On a walking robot, each leg rolls along a round rail near the machine's middle. An upright plate joins the leg's low cross arm to the roller block on that rail.

Datum: the rail's centre, looking along the rail.
- Rail 25 mm in diameter. Rollers 24 mm across and 15 mm long turn above and below it, centres 22.6 mm from the datum; they and the rail pass through the plate. The rollers can shift 1.7 mm either way along their pins.
- The 12 mm thick roller block lies on one face. Its M4 bolts are at 14.6 right, 33 up and 14.6 left, 33 down.
- The cross arm, on the same face, has an M4 bolt 167 mm below the datum.
- A tie bar has an M4 thread in its end 112 mm below.
- Load: 250 N up or down, through the middle of the block.
- The other leg keeps beyond a plane 48 mm to one side.
- On that same side the plate passes the cart's hitch at each step. The hitch hangs between the legs and reaches to 29.5 mm from the datum.

Four a year, indoors.

Although the plate looks like a simple tension strap, the block hangs on one face, and that offset governs. The load acts 7.5 mm from the plate's mid-plane: 250 x 7.5 = 1.9 N m. At the tie's hole the 20 mm stem has 15.9 mm left, and at 3 mm thickness it bends at about 80 MPa. A 2 mm plate would see about 165 MPa. So it is 3 mm, in 6061-T6.

All features lie in one plane, so the plate is laser-cut complete and then tumbled.

The stem widens to 52 mm below the rail and narrows to 40 mm at the top. At its widest it passes the hitch with 3.5 mm to spare. This leaves about 8 mm of metal on each side of the rail's opening. The opening is a cross: wide at the rail, and 18.4 mm wide where the rollers stand. That keeps metal for the two block bolts beside the rollers. All bolt holes are 4.1 mm, a close fit that places the block.

The part in CadQuery (millimetres):

```python
"""Outrigger plate, drawn from the machine's middle at floor level, with y up: the rail's centre is at x = 48, y = 312."""

import cadquery as cq

PLATE = 3
PLAY = 0.1
LEG_TOP = 352
RAIL_D = 25
RAIL_Z = 312
INNER_RAIL_X = 48
BLOCK_BOLTS = [(-14.6, -33), (14.6, 33)]
ROLLER_D = 24
ROLLER_WAIST = 20
MAIN_ROLLER = 18  # length of the rollers on the leg's other rail, which has the same opening
ROLLER_Z = (RAIL_D + ROLLER_WAIST) / 2 + PLAY
OUTRIGGER_Z = 145
TIE_Z = 200


def outline(points, radius):
    """A plate in the shape of a polygon with rounded corners."""
    return cq.Workplane("XY").polyline(points).close().extrude(PLATE).edges("|Z").fillet(radius)


def rail_window(at, radius):
    """The window for a rail and its two rollers."""
    slot, rail, top = MAIN_ROLLER / 2 + 0.2, RAIL_D / 2 + 2, ROLLER_Z + ROLLER_D / 2 + 1.4
    half = [(slot, -top), (slot, -rail), (rail, -slot), (rail, slot), (slot, rail), (slot, top)]
    return outline([(at[0] + hand * x, at[1] + hand * z) for hand in (1, -1) for x, z in half], radius)


x, low = INNER_RAIL_X, OUTRIGGER_Z - 12
bolts = [(x + dx, RAIL_Z + dz) for dx, dz in BLOCK_BOLTS]

plate = outline([(x - 10, low), (x + 10, low), (x + 10, 210), (x + 26, 258), (x + 20, LEG_TOP), (x - 20, LEG_TOP), (x - 26, 258), (x - 10, 210)], 3)
plate = plate.cut(rail_window((x, RAIL_Z), 2))
holes = (
    cq.Workplane("XY")
    .pushPoints([*bolts, (x, OUTRIGGER_Z), (x, TIE_Z)])
    .circle(4.1 / 2)
    .extrude(PLATE)
)

result = plate.cut(holes)
```
